Joins a folding rotor arm to its hinge on the right side of a drone. Datum: the arm tube's axis at the hinge pin's station; x outward along the arm, z up, sizes in mm.

- Arm tube: 40 outside, starting at x 16, with an upright M4 cross bolt through its axis at x 22 and an 8 mm hose entering from below at x 49.
- Hinge: upright 12 pin at y -33, in two flanged bushes of 14 outside. Between the bushes' flanges there is 30 of height. The fork's ears, above and below, reach x 12.
- Stop: a steel M8 insert at y +35, its face at x -11.5. The fork's web lies 0.1 behind.
- A hand screw into that insert locks the arm. It must stay with the arm and not shake loose.
- The arm folds up to 110°, where it rests on the web. Cables pass along the tube, on both sides of the cross bolt.
- Load: 216 N upward at x 722.
- Outdoors, with spray. 2,000 a year.

The load is 156 N·m at the hinge, through a piece that must also let cables through. I mill it from a 6061 extrusion whose section already has the ring, both lugs and the 26 mm cable way.

The pin and the lock screw stand on opposite sides of the tube, 68 mm apart, so neither crosses the cables. The tongue is 30 mm high to fill the hinge. Its lug at the pin has a flank sloped by 20°, which lies flat on the web at 110° of fold.

The tube is bonded into a 40.2 mm bore, 52 mm deep. Round it the barrel is 45 mm outside. At the 18 mm hose hole the moment is 216 N x 673 mm = 145 N·m, about 70 MPa on the barrel alone.

The screw runs in an 8.3 mm hole. A 4 mm dowel hole beside it takes a keeper, and a 5 mm pocket takes a ball plunger that clicks under the knob.

CAD program (build123d, mm):

```python
"""Arm socket right."""

from math import cos, radians, tan
from build123d import *

FRONT_FOLD = 110
CLEAR = {3: 3.4, 4: 4.5, 5: 5.5, 6: 6.6, 8: 9}  # ISO 273 medium
HINGE_Y = 33
FORK_W = 90
FORK_GAP = 34
WEB_BORE = 26
LUG_R, LUG_END, LUG_CORNER, TONGUE_END, RING_D, RING_FLAT = 11.5, 28, 3, 14, 47, 46
BARREL_D, BARREL_END, SOCKET_BORE, CROSS_BOLT_AT, HOSE_IN, HOSE_HOLE = 45, 68, 40.2, 22, 49, 18
BUSH_D = 14
BUSH_FLANGE = (20, 1)
TONGUE_T = FORK_GAP - 4 * BUSH_FLANGE[1]
LOCK_Y = -35
LOCK_HOLE = 8.3
KEEPER_D = 4
KEEPER_AT = (20, -29.9)
DETENT_R = 8
DETENT = (5, 6)
LEAD_IN = 0.5
SIDES = (1, -1)


def turned(*profile):
    """A solid of revolution about z, from (radius, z) corners."""
    with BuildPart() as part:
        with BuildSketch(Plane.XZ):
            add(outline(profile))
        revolve(axis=Axis.Z)
    return part.part


def ring(bore, outside, height, z=0):
    return turned((bore / 2, z), (outside / 2, z), (outside / 2, z + height), (bore / 2, z + height))


def outline(corners, radius=0):
    """A sketch through corners (x, y), or (x, y, radius) where one has a radius of its own."""
    with BuildSketch() as sketch:
        with BuildLine():
            Polyline(*[c[:2] for c in corners], close=True)
        make_face()
        for x, y, *own in corners:
            if r := own[0] if own else radius:
                fillet(sketch.vertices().sort_by_distance((x, y, 0))[0], r)
    return sketch.sketch


def socket_section():
    with BuildSketch() as section:
        Circle(RING_D / 2)
        Rectangle(2 * RING_D, RING_FLAT, mode=Mode.INTERSECT)
        Rectangle(2 * (HINGE_Y + LUG_R) + 1, TONGUE_T + 1)
        Circle(WEB_BORE / 2, mode=Mode.SUBTRACT)
    return section.sketch


def tongue_plan(end):
    """Seen from above: a square lug for the lock screw, and a round one whose flank lies on the fork's web when the arm is folded."""
    slope, side = radians(FRONT_FOLD - 90), -HINGE_Y - LUG_R
    flank = lambda x: HINGE_Y + LUG_R / cos(slope) - x * tan(slope)
    return outline([(-LUG_R, side, LUG_CORNER), (end, side), (end, flank(end)), (-LUG_R, flank(-LUG_R), LUG_R)])


def make_arm_socket_left():
    with BuildPart() as socket:
        with BuildSketch(Plane.YZ.offset(-LUG_R)):
            add(socket_section())
        extrude(amount=LUG_R + LUG_END)
        extrude(tongue_plan(LUG_END), amount=RING_D, both=True, mode=Mode.INTERSECT)
        with Locations(*[(TONGUE_END, 0, way * TONGUE_T) for way in SIDES]):
            Box(RING_D, FORK_W, TONGUE_T, align=(Align.MAX, Align.CENTER, Align.CENTER), mode=Mode.SUBTRACT)
        with Locations(Plane.YZ):
            add(ring(WEB_BORE, BARREL_D, BARREL_END - LUG_END, LUG_END))
            add(turned((0, TONGUE_END + 2), (SOCKET_BORE / 2, TONGUE_END + 2), (SOCKET_BORE / 2, BARREL_END - LEAD_IN), (SOCKET_BORE / 2 + LEAD_IN, BARREL_END), (0, BARREL_END)), mode=Mode.SUBTRACT)
        for d, place in ((BUSH_D, (0, HINGE_Y)), (CLEAR[4], (CROSS_BOLT_AT, 0)), (KEEPER_D - 0.02, KEEPER_AT)):
            with Locations(place):
                Hole(d / 2)
        with Locations(Plane.YZ.offset(LUG_END)), Locations((LOCK_Y, 0)):
            Hole(LOCK_HOLE / 2)
            with Locations((0, DETENT_R)):
                Hole(DETENT[0] / 2, DETENT[1])
        with Locations((HOSE_IN, 0, -RING_D / 2)):
            Cylinder(HOSE_HOLE / 2, RING_D, mode=Mode.SUBTRACT)
    return socket.part


with BuildPart() as socket:
    mirror(make_arm_socket_left(), about=Plane.XZ)

result = socket.part
```
